Two wall frames stand end to end, and their neighbouring uprights have to be held together and the seam between them covered on the outside. Take the seam and mid-height as the datum.

Each upright has vertical slots for M5 slot nuts at 23.5 and 48.5 mm from the seam, with 6.4 mm mouths. The outer pair must stay free for lamps and brackets. The slots run to 384 mm above and below the middle, and rail splices begin at 388 mm.

If a ceiling rod comes loose, one frame may hang on the other with 300 N of vertical shear. The part also carries the earth connection between them. People handle it during installation, so its outer edges must be broken by at least 0.3 mm. 1,000 a year.

A flat strip of 5052-H32 aluminium, 2 mm thick, covers the seam and joins the uprights.

It is 76 mm wide, so its edges end 7.3 mm short of the free slots' mouths. At 770 mm long it stops 3 mm short of each splice. Six 5.5 mm holes stand in three pairs, at 23.5 mm either side of the seam and at heights of 0 and ±372 mm. The end pairs sit near the ends of the slots, where they best resist the frames turning against each other. At 300 N of shear, each of the three screws on a side holds 100 N by clamping friction.

The blank is laser cut with its outer face down. It is too long to tumble, so a router chamfers that face 0.4 mm all round. The corners have 2 mm radii. Powder coat follows, masked at the screw seats for earthing.

CAD program (FreeCAD, mm):

```python
"""Joining plate."""

import FreeCAD as App
import Part
from FreeCAD import Vector

HEIGHT = 914
FACE = 72
SLOT_PITCH = 25
SLOT_1 = (FACE - SLOT_PITCH) / 2
M5_CLEAR = 5.5
SHEET = 2
EDGE_BREAK = 0.4  # chamfer round the plate's outer face, which hands meet
WINDOW = HEIGHT - 2 * FACE
JOINER_W, JOINER_PITCH = 76, 372
JOINER_ROWS = (-JOINER_PITCH, 0, JOINER_PITCH)
SIGNS = (-1, 1)

plate = Part.makeBox(JOINER_W, WINDOW, SHEET, Vector(-JOINER_W / 2, -WINDOW / 2, 0))
corners = [e for e in plate.Edges if e.BoundBox.ZLength > SHEET / 2]
plate = plate.makeFillet(SHEET, corners)

top = max(plate.Faces, key=lambda f: f.CenterOfMass.z)
plate = plate.makeChamfer(EDGE_BREAK, top.Edges)

holes = [
    Part.makeCylinder(M5_CLEAR / 2, SHEET, Vector(s * SLOT_1, y, 0))
    for s in SIGNS
    for y in JOINER_ROWS
]
plate = plate.cut(holes)

result = plate
Part.show(result)
```
